- Joins a robot's inner arm to its elbow drive: the reducer enters from below, the motor from above.
- Datum: elbow axis and the arm's underside. The arm is a 6 mm plate box, 122 mm deep and 150 wide, and ends against this part.
- Reducer: flange 159 mm across with its seating face at 38 mm; body 130 mm across, 28 long, with an O-ring; sixteen M6 on a 145 mm circle. A stop ring of 159.9 mm under the flange needs centring.
- Motor: 100 mm square flange, its corners rounded to 19 mm and so 126 mm across them, face at 86 mm; pilot 95 × 4; four M8 on 115; an O-ring of 2 mm cord round the pilot.
- The grease between them needs a filling and a venting hole, M10 × 1.
- A gauge must be able to set the axis's zero.
- Load: 1.6 kN m of tilt, repeated, and 1.8 at times.
- 150 a year.

Both drives must share one axis, so I turn the part from hollow S355 bar and finish its seats after the arm is welded.

**Outside 180 mm, 122 high:** as deep as the arm, so floor and back both weld to it.

**From below:** a 160 mm bore to the seat at 38 mm, then 130 mm for the reducer's body. The skirt left round the flange is 10 mm thick. It passes the tilt into the welds, where I estimate a stress range of 65 MPa, still to be tested. It also centres the stop ring.

**From above:** a 140 mm well, 36 mm deep, which clears the motor's square flange and sinks the motor into the arm.

**Between them:** a 15 mm web with the 95 mm pilot bore. A recess 1.6 mm deep squeezes the 2 mm O-ring by a fifth. It is 2.3 mm wide and so 99.6 mm across, and the motor's flange covers it with 0.2 mm to spare at the middle of each side; at 2.6 mm wide it would be 100.2 mm across and reach 0.1 mm past the flange. The ring fills 85 % of it. Two M10 × 1 holes beside the motor reach the grease.

The zero groove is 4 mm wide and 1.5 deep, and runs up from the lower edge.

The part in CadQuery (millimetres):

```python
"""Elbow housing."""

import math
import cadquery as cq

MARK_W = 4
MARK_DEPTH = 1.5
ELBOW_MARK = 75
LEAD_IN = 0.5
BLIND = 12


def ring(d, count, first=0):
    """Points on a bolt circle."""
    turns = [math.radians(first + 360 * k / count) for k in range(count)]
    return [(d / 2 * math.cos(t), d / 2 * math.sin(t)) for t in turns]


MOTOR_PILOT, MOTOR_CIRCLE, MOTOR_SCREW = 95, 115, 8
GLAND_W = 2.3  # narrow, so that the motor's flange covers it
GLAND_H = 1.6
GREASE_D = 10
REDUCER_FLANGE, REDUCER_BODY, REDUCER_BODY_L = 159, 130, 28
REDUCER_CIRCLE, REDUCER_SCREW, REDUCER_SCREWS = 145, 6, 16
CASE_BOLT_AT = 22.5  # the bearing of a case's first screw
ARM_Z = 1176
ARM_TOP = 1298
ELBOW_D, ELBOW_SEAT, ELBOW_WEB, ELBOW_MOTOR_Z, ELBOW_WELL = 180, 1214, 1247, 1262, 140
ELBOW_PLUGS = ring(118, 2, 90)  # beside the motor
UP = (0, 0, 1)
SOUTH = (0, -1, 0)


def stepped_bore(steps):
    """(radius, z) of a bore that narrows from its mouth; each step is (diameter, z of its mouth, z of its floor, lead-in)."""
    points = []
    for d, mouth, floor, lead in steps:
        if lead:
            points.append((d / 2 + lead, mouth))
        points += [(d / 2, mouth + math.copysign(lead, floor - mouth)), (d / 2, floor)]
    return points


def housing_profile(d, height, below, above):
    """A drum with one stepped bore from below and one from above, which meet."""
    r = d / 2
    drum = [(r - 1, 0), (r, 1), (r, height - 1), (r - 1, height)]
    return drum + stepped_bore(above)[:-1] + stepped_bore(below)[-2::-1]


def drill(points, z, d, depth):
    return cq.Workplane("XY", origin=(0, 0, z)).pushPoints(points).circle(d / 2).extrude(depth)


def make_elbow_housing():
    height = ARM_TOP - ARM_Z
    seat, web, flange = (z - ARM_Z for z in (ELBOW_SEAT, ELBOW_WEB, ELBOW_MOTOR_Z))
    deep, gland = seat + REDUCER_BODY_L + 0.5, flange - GLAND_H

    # The bores for a reducer from below and a motor from above.
    below = [
        (REDUCER_FLANGE + 1, 0, seat, LEAD_IN),
        (REDUCER_BODY, seat, deep, 1),
        (REDUCER_BODY - 1, deep, web, 0),
        (MOTOR_PILOT, web, gland, LEAD_IN),
    ]
    above = [
        (ELBOW_WELL, height, flange, LEAD_IN),
        (MOTOR_PILOT + 2 * GLAND_W, flange, gland, 0),
        (MOTOR_PILOT, gland, web, LEAD_IN),
    ]

    case_bolts = ring(REDUCER_CIRCLE, REDUCER_SCREWS, CASE_BOLT_AT)
    motor_bolts = ring(MOTOR_CIRCLE, 4, 45)
    zero_mark = (
        cq.Workplane(cq.Plane((0, -ELBOW_D / 2, 0), UP, SOUTH))
        .slot2D(2 * ELBOW_MARK, MARK_W)
        .extrude(-MARK_DEPTH)
    )

    return (
        cq.Workplane("XZ")
        .polyline(housing_profile(ELBOW_D, height, below, above))
        .close()
        .revolve(360, (0, 0), (0, 1))
        .cut(drill(case_bolts, seat, REDUCER_SCREW, 18))
        .cut(drill(motor_bolts, flange, MOTOR_SCREW, -BLIND))
        .cut(drill(ELBOW_PLUGS, flange, GREASE_D, web - flange))
        .cut(zero_mark)
    )


result = make_elbow_housing()
```
